When a freezer's door stands open, frost melts and water runs down the cabinet's front. Your part must throw that water clear of the machine base below, which holds mains wiring.

Take the cabinet's front face as zero, and measure heights from the underside of its floor. The floor's front edge is 2.5 mm back.
- The cabinet's floor runs back from there. It has three pilot holes for 4.2 mm tapping screws, 30 mm back, at the centre and 400 mm either side.
- The base's front panel stands 14 mm back, with its top 4 mm below the floor. That gap is the only way through. Behind the panel the base is open below the screws, but at both sides its top flanges start 47 mm back.
- Screw knobs on the base reach 7 mm forward of zero, 54 mm down.
- The base is 1,010 mm wide inside.

Users brush past it and wipe it with ethanol. 2,000 a year.

Water drips up to 2.5 mm behind the zero line and must fall beyond the knobs, which reach 7 mm forward of it. I use 1 mm stainless 304, which stands standing water and ethanol without a coating that could chip at the edge.

One bend makes the shape. A flat flange lies under the floor and passes through the 4 mm gap, ending 42 mm back. In front, a lip slopes down to 15 mm forward and 23 mm below the floor, so drops fall about 8 mm clear of the knobs.

The flat flange starts 1.5 mm back, 1 mm ahead of the floor's edge, so water leaves that edge right at the joint. Left open, the joint would let it creep back between the two sheets and drip onto the mains wiring. So a 3 mm bead of neutral-cure silicone fills the corner between the floor's front edge and the flange, along the whole strip, and runs back along both ends of the flange. It is laid when the strip has been screwed on, before the cabinet goes onto its base. Whoever takes the strip off must cut the bead and lay a new one.

The strip is 998 mm long, which fits the base with 6 mm free at each end. Its holes are 5 mm for the 4.2 mm screws. The two free corners of the lip are rounded to 4 mm, because people brush past them. The long edge between them could cut a hand that wipes it if it stayed square, so it is deburred and rounded to 0.3 mm on both sides before the strip is fitted. This rounding runs on round both corners and along both ends of the strip, to the back of the flange.

CAD program (FreeCAD, mm):

```python
"""Drip strip. x runs back from the cabinet's front face, y up from the underside of its floor, z along the strip from its middle."""

import math

import FreeCAD as App
import Part
from FreeCAD import Vector

SKIN = 1
DRIP_L, DRIP_SCREWS = 998, (-400, 0, 400)


def drill(shape, places, d, reach=8):
    """Holes along y, under fasteners."""
    holes = [Part.makeCylinder(d / 2, 2 * reach, place - Vector(0, reach, 0), Vector(0, 1, 0)) for place in places]
    return shape.cut(Part.makeCompound(holes))


def strip(tip, bend, end, t, length):
    """Bent sheet, long in z, with inside radius t; its thickness lies to the left."""
    low = Vector(0, 0, -length / 2)
    slope = math.atan2(bend.y - tip.y, bend.x - tip.x)
    far_tip = tip + Vector(-math.sin(slope), math.cos(slope), 0) * t
    far_bend = bend + Vector(-t * math.tan(slope / 2), t, 0)
    far_end = end + Vector(0, t, 0)

    corners = [tip, bend, end, far_end, far_bend, far_tip, tip]
    profile = Part.Face(Part.makePolygon([c + low for c in corners]))
    sheet = profile.extrude(Vector(0, 0, length))
    for corner, radius in ((bend, t), (far_bend, 2 * t)):
        edges = [e for e in sheet.Edges if e.CenterOfMass.distanceToPoint(corner) < 0.001]
        sheet = sheet.makeFillet(radius, edges)
    return sheet


p = strip(Vector(-15, -23, 0), Vector(1, -SKIN, 0), Vector(42, -SKIN, 0), SKIN, DRIP_L)  # sealed to the floor with silicone when fitted
p = p.makeFillet(4, [e for e in p.Edges if e.CenterOfMass.x < -15 and e.Length < 1.1])
p = p.makeFillet(0.3, [e for e in p.Edges if e.CenterOfMass.y < -22 and e.Length > 900])  # hands wipe the lip's long edge
p = drill(p, [Vector(30, -SKIN, z) for z in DRIP_SCREWS], 5)

result = p
Part.show(result)
```
